A trolley raises steel beams on a bar with two vertical pins, and each pin, 49.5 mm across, slides 80 mm in one of these guides, which must keep the bar level when the beam lies off centre. Taking the top of the trolley's 10 mm floor as zero, the floor has a 60.6 hole for the guide, the bar comes down to 115, and the pin's tip never rises above -30. An off-centre beam puts 1.6 kN m on a pin; the guide is welded in and works in a dusty hall, and 480 are wanted a year.

Length is what resists tilting, so the guide uses the height there is: 100 above the floor, 15 short of the lowered bar, and a 16 spigot down through the floor. That gives 114 of straight bore, and 1.6 kN m becomes about 14 kN at each end.

It is turned from S235, which welds readily to the floor, and painted outside only: the bore is masked, as paint there would eat into the play and rub off. The bore is 50, so the pin has 0.5 of play and can lean about a quarter of a degree.

The 60 spigot fits the hole with 0.3 a side. Above it the body grows to 88, which makes the wall 19 thick and gives a shoulder 14 wide to sit and be welded on. Chamfers of 1 mm at both mouths lead the pin in. The pin's tip stays below the spigot, so the full bore always works.

Without grease the pin, of plain C45 steel, would rub dry on mild steel with 14 kN at each end, and both would score. So the guide takes an M6 grease nipple, in a tapped hole through the wall 42 above the floor. That is halfway along the bore, where a leaning pin doesn't bear. Grease pumped in there at each service spreads through the play and also pushes the dust out at both mouths. The thread is masked like the bore, and the nipple goes in after painting. Each guide is welded in with its hole towards the trolley's nearer end, where a grease gun reaches it, so the two on a trolley face opposite ways.

The model, in build123d:

```python
"""Lift guide."""

from build123d import *

LIFT_PIN_D = 50
BUSH_D = 60
LIFT_GUIDE = (88, 100)
GREASE_HOLE = (6, 42)  # tapped M6 for the nipple, drawn at the thread's full diameter; its height above the floor


def lathe(profile):
    """A profile of (diameter, z) revolved about Z."""
    with BuildSketch(Plane.XZ) as half:
        with BuildLine():
            Polyline(*[(d / 2, z) for d, z in profile], close=True)
        make_face()
    revolve(half.sketch, Axis.Z)


def lift_guide_profile():
    d, h = LIFT_GUIDE
    return [(LIFT_PIN_D + 2, -16), (BUSH_D - 2, -16), (BUSH_D, -15), (BUSH_D, 0), (d, 0), (d, h - 1), (d - 2, h), (LIFT_PIN_D + 2, h), (LIFT_PIN_D, h - 1), (LIFT_PIN_D, -15)]


with BuildPart() as guide:
    lathe(lift_guide_profile())
    with BuildSketch(Plane.XZ) as hole:
        with Locations((0, GREASE_HOLE[1])):
            Circle(GREASE_HOLE[0] / 2)
    extrude(hole.sketch, LIFT_GUIDE[0], dir=(0, 1, 0), mode=Mode.SUBTRACT)  # from the bore out, through one wall only

result = guide.part
```
